This part closes the top of a generator's diesel tank, 2,380 × 940 mm, and carries every connection to it, since no opening may lie under the fuel; 200 are needed a year, one a set. Measured from the tank's left end, the connections stand in a row 410 mm to the operator's side of the centreline: 12 mm pipes at 240, 380 and 760 mm, a level sender with M22 thread at 500, a filler neck of 68 mm bore at 640 and a 16 mm vent pipe at 1,180. Below it are the tank's 3 mm walls, flush with its outline, and six baffles at 340 mm pitch, the first at 340, each with a top flange 25 mm wide that points away from the left end; cable troughs lie flat on top, and a leak test puts 0.3 bar inside.

The leak test decides the thickness. Between two baffles the lid bends like a strip clamped at both ends: 0.03 × 340² / 12 × 6 / 3² = 193 MPa in 3 mm sheet. S235 takes that; 2 mm sheet would reach 433 MPa and yield.

This holds only if the baffles tie the lid down, and nobody can weld inside a closed tank. So the lid has eight slots of 8 × 50 mm over each baffle, their middles 12 mm from the baffle's upright face. They are welded full from above and ground flush, which lets the cable troughs lie flat. Each baffle holds 0.03 × 340 × 940 = 9.6 kN, or 1.2 kN a slot.

Otherwise the lid is a flat laser-cut plate, welded round its edge. The pipe holes are 0.2 mm over size, the sender's 24 mm hole clears its thread, and the filler's hole matches the neck's bore. All six miss the baffles' flanges.

CAD program (CadQuery, mm):

```python
"""Tank lid."""

import cadquery as cq

TANK_L = 2380
TANK_W = 940
TANK_T = 3
TANK_BAFFLES = [TANK_L * k / 7 for k in range(1, 7)]
PLUG_WELD, PLUG_WELD_X, PLUG_WELD_PITCH, PLUG_WELDS = (8, 50), 12, 100, 8  # slots in the lid, over each baffle's flange
FITTING_Y, FILLER_X, SENDER_X, SUCTION_X, RETURN_X, VENT_X = -410, 640, 500, 380, 240, 1180
FILLER_BORE = 68
FUEL_PIPE_D = 12
VENT_D = 16
BOSS_THREAD = 22
SLUDGE_X = 760

plugs = [
    (x + PLUG_WELD_X, (k - (PLUG_WELDS - 1) / 2) * PLUG_WELD_PITCH)
    for x in TANK_BAFFLES
    for k in range(PLUG_WELDS)
]

lid = (
    cq.Workplane("XY")
    .box(TANK_L, TANK_W, TANK_T, centered=(False, True, False))
    .faces(">Z")
    .workplane(origin=(0, 0, 0))
    .pushPoints([(FILLER_X, FITTING_Y)])
    .hole(FILLER_BORE)
    .pushPoints([(SENDER_X, FITTING_Y)])
    .hole(BOSS_THREAD + 2)
    .pushPoints([(x, FITTING_Y) for x in (SUCTION_X, RETURN_X, SLUDGE_X)])
    .hole(FUEL_PIPE_D + 0.2)
    .pushPoints([(VENT_X, FITTING_Y)])
    .hole(VENT_D + 0.2)
    .pushPoints(plugs)
    .slot2D(PLUG_WELD[1], PLUG_WELD[0], 90)
    .cutThruAll()
)

result = lid
```
